An absolute encoder reads a disc magnet, 6 mm across and 2.5 mm thick, on the rear end of a motor shaft that reverses and reaches 5,000 rpm, and this piece holds the magnet true to the shaft at up to 115 °C, 30,000 times a year. Taking the rear face of the last bearing as zero, the shaft ends at -0.2 mm with a 4 mm bore, 2.3 mm deep, followed by an M3 thread down to 8.5 mm from the shaft's end; the bearing's inner ring reaches 8.9 mm in diameter and its outer parts must not be touched, a fixed steel disc with an 11 mm hole lies from 2.4 to 3.4 mm, and the sensor's board starts at 9.9 mm and wants the magnet's face 2.2 mm before it.

Steel would draw the magnet's field away from the sensor, so the carrier is brass C360, turned from bar. Turning also keeps pilot and magnet pocket close to one axis.

A 3.98 mm pilot centres it in the shaft's bore, with 0.01 mm all round for retaining compound, which the reversing shaft calls for. The M3 stud behind the pilot only pulls. A relief of 2.3 mm lets its thread be cut clean, and the stud ends at -7.5 mm, short of the bottom of the hole.

An 8 mm neck, 1 mm high, seats on the bearing's inner ring alone. Above it the body widens to 10 mm and passes the steel disc with 0.5 mm to spare. The overall height of 7.7 mm puts the magnet's face 2.2 mm from the board. The pocket is 6.05 mm wide and 2.5 mm deep, so the magnet lies flush. Two flats, 8 mm apart, take a spanner.

The model, in build123d:

```python
"""Magnet carrier."""

from build123d import *

LEAD_IN = 0.3
GLUE = 0.02
CARRIER_D, CARRIER_L, CARRIER_NECK, CARRIER_FLATS = 10, 7.7, (8, 1), (8, 2.6)
CARRIER_PILOT, CARRIER_STUD, STUD_RELIEF = (4, 2), 5.5, (2.3, 1.3)
SENSOR_MAGNET = (6, 2.5)
DOWN = (Align.CENTER, Align.CENTER, Align.MAX)


def lathe_section(points):
    """Half a section through the axis, from (radius, z) corners."""
    with BuildSketch(Plane.XZ) as half:
        Polygon(*points, align=None)
    return half.sketch


def carrier_outline():
    """(radius, z) from the stud's tip to the magnet's face."""
    pilot, tip = CARRIER_PILOT[0] / 2 - GLUE / 2, -CARRIER_PILOT[1] - CARRIER_STUD
    neck, rim = CARRIER_NECK[0] / 2, CARRIER_D / 2
    return [
        (1.5 - LEAD_IN, tip), (1.5, tip + LEAD_IN), (1.5, -CARRIER_PILOT[1]), (pilot - LEAD_IN, -CARRIER_PILOT[1]), (pilot, LEAD_IN - CARRIER_PILOT[1]),
        (pilot, 0), (neck, 0), (neck, CARRIER_NECK[1]), (rim - LEAD_IN, CARRIER_NECK[1]), (rim, CARRIER_NECK[1] + LEAD_IN), (rim, CARRIER_L - LEAD_IN), (rim - LEAD_IN, CARRIER_L),
    ]


outline = carrier_outline()
with BuildPart() as carrier:
    revolve(lathe_section([(0, outline[0][1]), *outline, (0, CARRIER_L)]), Axis.Z)
    with BuildSketch(Plane.XY.offset(-CARRIER_PILOT[1])):  # thread relief
        Circle(2)
        Circle(STUD_RELIEF[0] / 2, mode=Mode.SUBTRACT)
    extrude(amount=-STUD_RELIEF[1], mode=Mode.SUBTRACT)
    with Locations((0, 0, CARRIER_L)):
        Cylinder(SENSOR_MAGNET[0] / 2 + 0.025, SENSOR_MAGNET[1], align=DOWN, mode=Mode.SUBTRACT)
        with GridLocations(CARRIER_FLATS[0] + CARRIER_D, 0, 2, 1):  # spanner flats
            Box(CARRIER_D, CARRIER_D, CARRIER_FLATS[1], align=DOWN, mode=Mode.SUBTRACT)

result = carrier.part
```
